A roller bearing in the eye of a robot's rod must not creep out sideways. The eye's bore is 79.98 mm and 48 mm deep, down to a shoulder. The bearing, 80 mm outside and 40 mm wide, lies against that shoulder, and 8 mm of the bore stay free in front of it. A pin with a 60 mm shoulder turns in the middle of that space, and a fork's ear passes 4 mm in front of the eye. The side load is about 1 kN. There are three such eyes in each robot, 900 a year in all.

With only 4 mm in front of the eye, a cover with screw heads has no room. I fill the free 8 mm of the bore with a plain ring that holds by its fit. It ends flush with the eye's face.

The ring is 80.07 mm outside, 0.09 mm over the bore, and goes in chilled. If the ring took all of that squeeze, its 4 mm wall would press on the bore with about 25 MPa. The lead-ins of ring and bore leave 6.2 mm of the 8 mm in contact, which is about 1,560 mm². With a friction of 0.12 that holds about 4.7 kN. The eye gives a little too, so the real figure is lower, but the need is 1 kN.

The bore is 72 mm. That leaves 6 mm all round the turning shoulder and still covers the bearing's outer ring. C45 tube is close to size, so little is turned away.

The model, in CadQuery:

```python
"""Eye ring. z = 0 is the middle of the eye's width; the ring lies from z = 20, at the bearing, to z = 28, the eye's face."""

import cadquery as cq

SHRINK = 0.09  # onto the large shafts, which go in chilled
SNUG = 0.02
ROD_BEARING = (50, 80, 40)  # SL04 5010 PP

lead = 0.8

result = (
    cq.Workplane("XY", origin=(0, 0, ROD_BEARING[2] / 2))
    .circle((ROD_BEARING[1] - SNUG + SHRINK) / 2)
    .circle(72 / 2)
    .extrude(8)
    .faces("<Z or >Z")
    .edges()
    .chamfer(lead)
)
```
